The rear housing closes the motor end of a planetary gearbox and carries its input bearing. Datum z = 0 is the joint with the motor adapter; z runs toward the gears.

- Adapter: 72 mm socket, 6.5 deep; four M6 screws on an 84 mm circle, on the diagonals, entering 12 mm; 6 mm dowel at x = -42.
- Ring gear: joint at z = 16.5, 115 mm across, with a 94 mm socket 6 deep; 6 mm dowel at radius 52, at 45°.
- Eight M5 x 120 screws on a 104 mm circle, from 22.5°, pull 8 kN each. Their threads start at z = 114.5 and need 11 mm. Their heads may not stand out past z = 0 toward the motor.
- Bearing 62 x 14, from z = 0 to 14, held both ways even at 80 °C.
- A thrust plate 85 x 0.8, front face at z = 21 with the nominal 0.5 shim behind it. At assembly the shim is chosen from 0.3 to 1.2 to set the gears' end float.
- Planets turn from z = 22.7.
- Grease must stay in. 1,500 a year.

Everything here is concentric, so I turn it from 6061-T6 in two chuckings, then drill and tap it.

The bearing seat is 0.012 mm tight. Aluminium outgrows steel by that much after about 17 °C (62 x 11.5e-6 x 17), so the fit can't hold the bearing when warm. Grooves for two 62 mm circlips hold it endways, and an O-ring groove in the middle of the seat grips and seals it.

The nose and the ring spigot are each 0.05 mm under their sockets. The spigot ends at z = 22, short of the planets, and has its own O-ring groove. An 85.5 mm recess inside it starts at z = 19.7 and holds the plate and shim.

The M5 heads sink 5.5 mm, which hides them and gives exactly 11 mm of thread at the far end. The dowel holes are 6.07 mm, a sliding fit, since the dowels are tight in the neighbours.

The part in OpenSCAD (millimetres):

```openscad
// Rear housing.

$fn = 96;
eps = 0.01;

BODY_D = 115;
ADAPTER_L = 50;
REAR_L = 16.5;
RING_L = 98;
FRONT_L = 31;
PILOT_L = 4;
EDGE = 0.5;
SMALL_EDGE = 0.3;
X_REAR = ADAPTER_L;
X_RING = X_REAR + REAR_L;
X_FRONT = X_RING + RING_L;
X_FACE = X_FRONT + FRONT_L;
PITCH = [[5, 0.8], [6, 1], [8, 1.25], [10, 1.5]];  // ISO metric coarse
TAP_DRILL = [[5, 4.2], [6, 5], [8, 6.8], [10, 8.5]];
CLEARANCE = [[5, 5.5], [6, 6.6]];
COUNTERBORE = [[5, 9], [6, 11]];
DRILL_POINT = 140;
TAP_RUN_OUT = 3;  // pitches of drilled hole under a thread
SPIGOT_PLAY = 0.05;  // each spigot's diameter is this much under its socket's
BEARING_GRIP = 0.012;  // input bearing: k6 journal, M6 seat; O-ring and circlips hold it when the aluminium warms and lets go
DIAGONAL = 45;
SPIGOT_D = 94;
REAR_SPIGOT_L = 5.5;
ADAPTER_SPIGOT_D = 72;
ADAPTER_SPIGOT_L = 6;
TIE_M = 5;
TIE_COUNT = 8;
TIE_PCD = 104;
TIE_ANGLE = 180 / TIE_COUNT;  // each hole lies under a tooth of the ring
TIE_HEAD_DEPTH = 5.5;
ADAPTER_M = 6;
ADAPTER_PCD = 84;
ADAPTER_THREAD_L = 14;
DOWEL_REAM_DEPTH = 8.5;
DOWEL_DRILL_DEPTH = 9.5;
DOWEL_DRILL_D = 5.8;
DOWEL_SLIP_D = 6.07;
GLAND_W = 2.7;
GLAND_DEPTH = 1.5;
REAR_GLAND_AT = 2.6;
BEARING_BORE = 35;
BEARING_D = 62;
BEARING_W = 14;  // the input's ball bearing, 6007-2RS, with C3 clearance since both its rings sit tight
CONE_W = 18;
RIB_W = 5;
BORE_GROOVE_D = 65;
BORE_GROOVE_W = 2.15;
SHAFT_CLIP_T = 1.5;
SHIM_T = 1;
SEAL_W = 7;
SEAT_D = BEARING_D - BEARING_GRIP;
X_SEAL = X_FACE + PILOT_L - SEAL_W;
X_OUTPUT_CLIP = X_SEAL - SHAFT_CLIP_T;
X_OUTER_BEARING = X_OUTPUT_CLIP - SHIM_T - CONE_W;
X_RIB = X_OUTER_BEARING - RIB_W;
X_INNER_BEARING = X_RIB - CONE_W;
FACE_W = [10, 10, 20];  // width of the planets' teeth, stage by stage from the motor
PLANET_PLAY = 0.15;  // a planet's end play under its pin's head
STAGE_FLOAT = 0.15;  // from the heads to the thrust plate
PIN_HEAD_T = 1.5;
WASHER_T = 0.5;
PLATE_T = 0.8;
PLATE_PLAY = 0.5;
FLOAT_SHIM_T = 0.5;  // chosen from 0.3 to 1.2 for 0.2 to 0.5 of float; always fitted, as it keeps the first planets off the rear spigot
CARRIER_D = 85;
CARRIER_T = 7;
OUTPUT_DISC_T = 15;
DISC_GAP = 0.5;
LAST_STAGE = len(FACE_W) - 1;
RACE_L = [for (w = FACE_W) w + WASHER_T + PLANET_PLAY];
STACK = [for (race = RACE_L) race + PIN_HEAD_T + STAGE_FLOAT + PLATE_T];  // from a carrier back to the face behind its thrust plate
PLATE_D = CARRIER_D;
X_DISC = X_INNER_BEARING - DISC_GAP - OUTPUT_DISC_T;
X_CARRIER = [for (s = [0:LAST_STAGE]) X_DISC - sum([for (k = [s + 1:1:LAST_STAGE]) STACK[k] + CARRIER_T])];
X_PLATE = [for (s = [0:LAST_STAGE]) X_CARRIER[s] - STACK[s]];
X_FLOAT_SHIM = X_PLATE[0] - FLOAT_SHIM_T;

function sum(values, k = 0) = k < len(values) ? values[k] + sum(values, k + 1) : 0;

function polar(radius, degrees) = [radius * cos(degrees), radius * sin(degrees)];

function bolt_circle(diameter, count, start = 0) =
    [for (k = [0:count - 1]) polar(diameter / 2, start + 360 * k / count)];

// [diameter, z] corners; a third number is the chamfer at that corner.
function chamfered(corners) =
    let (n = len(corners))
    [for (k = [0:n - 1])
        let (c = corners[k])
        each (len(c) == 2 ? [c] :
            [for (step = [n - 1, 1])
                let (other = corners[(k + step) % n],
                     share = c[2] / norm([(other[0] - c[0]) / 2, other[1] - c[1]]))
                [c[0] + (other[0] - c[0]) * share, c[1] + (other[1] - c[1]) * share]])];

// The sketch that a turned piece is revolved from.
module half_section(corners) {
    polygon([for (p = chamfered(corners)) [p[0] / 2, p[1]]]);
}

module groove(inner_d, outer_d, middle, width) {
    translate([inner_d / 2, middle - width / 2])
        square([(outer_d - inner_d) / 2, width]);
}

function point_length(d) = d / 2 / tan(DRILL_POINT / 2);

function drilled_depth(m, length) = length + TAP_RUN_OUT * lookup(m, PITCH);

// A tapped or reamed hole with its chamfer and drill point, going down from z = 0.
module blind_hole(d, depth, drill_d, drill_depth, edge) {
    rotate_extrude()
        half_section([
            [0, eps], [d + 2 * edge, eps], [d + 2 * edge, 0], [d, -edge],
            [d, -depth], [drill_d, -depth], [drill_d, -drill_depth],
            [0, -drill_depth - point_length(drill_d)]
        ]);
}

module tapped_hole(m, length) {
    blind_hole(m, length, lookup(m, TAP_DRILL), drilled_depth(m, length), SMALL_EDGE);
}

module dowel_hole(d) {
    blind_hole(d, DOWEL_REAM_DEPTH, DOWEL_DRILL_D, DOWEL_DRILL_DEPTH, SMALL_EDGE);
}

// A through hole for a screw with a sunk head, going down from z = 0.
module counterbored_hole(m, head_depth, length) {
    translate([0, 0, -length - eps])
        cylinder(d = lookup(m, CLEARANCE), h = length + 2 * eps);
    translate([0, 0, -head_depth])
        cylinder(d = lookup(m, COUNTERBORE), h = head_depth + eps);
}

module facing_down(points, z = 0) {
    for (p = points)
        translate([p[0], p[1], z]) rotate([180, 0, 0]) children();
}

module facing_up(points, z = 0) {
    for (p = points)
        translate([p[0], p[1], z]) children();
}

TIE_HOLES = bolt_circle(TIE_PCD, TIE_COUNT, TIE_ANGLE);
REAR_DOWEL = [polar(TIE_PCD / 2, DIAGONAL)];
ADAPTER_HOLES = bolt_circle(ADAPTER_PCD, 4, DIAGONAL);
ADAPTER_DOWEL = [polar(ADAPTER_PCD / 2, 180)];
REAR_END = REAR_L + REAR_SPIGOT_L;
REAR_PLATE_SEAT = X_FLOAT_SHIM - X_REAR;
REAR_CLIP_GROOVES = [-BORE_GROOVE_W / 2, BEARING_W + BORE_GROOVE_W / 2];

spigot = SPIGOT_D - SPIGOT_PLAY;
nose = ADAPTER_SPIGOT_D - SPIGOT_PLAY;

module turned_body() {
    rotate_extrude($fn = 192)
        difference() {
            half_section([
                [SEAT_D, -ADAPTER_SPIGOT_L, EDGE], [nose, -ADAPTER_SPIGOT_L, EDGE],
                [nose, 0], [BODY_D, 0], [BODY_D, REAR_L, EDGE],
                [spigot, REAR_L], [spigot, REAR_END, EDGE],
                [PLATE_D + PLATE_PLAY, REAR_END, SMALL_EDGE],
                [PLATE_D + PLATE_PLAY, REAR_PLATE_SEAT], [SEAT_D, REAR_PLATE_SEAT, EDGE]
            ]);
            for (middle = REAR_CLIP_GROOVES)
                groove(BEARING_BORE, BORE_GROOVE_D, middle, BORE_GROOVE_W);
            groove(BEARING_BORE, BEARING_D + 2 * GLAND_DEPTH, BEARING_W / 2, GLAND_W);
            groove(SPIGOT_D - 2 * GLAND_DEPTH, BODY_D, REAR_L + REAR_GLAND_AT, GLAND_W);
        }
}

module housing() {
    difference() {
        turned_body();
        facing_down(TIE_HOLES) counterbored_hole(TIE_M, TIE_HEAD_DEPTH, REAR_L);
        facing_down(ADAPTER_HOLES) tapped_hole(ADAPTER_M, ADAPTER_THREAD_L);
        facing_down(ADAPTER_DOWEL) dowel_hole(DOWEL_SLIP_D);
        facing_up(REAR_DOWEL, REAR_L) dowel_hole(DOWEL_SLIP_D);
    }
}

housing();
```
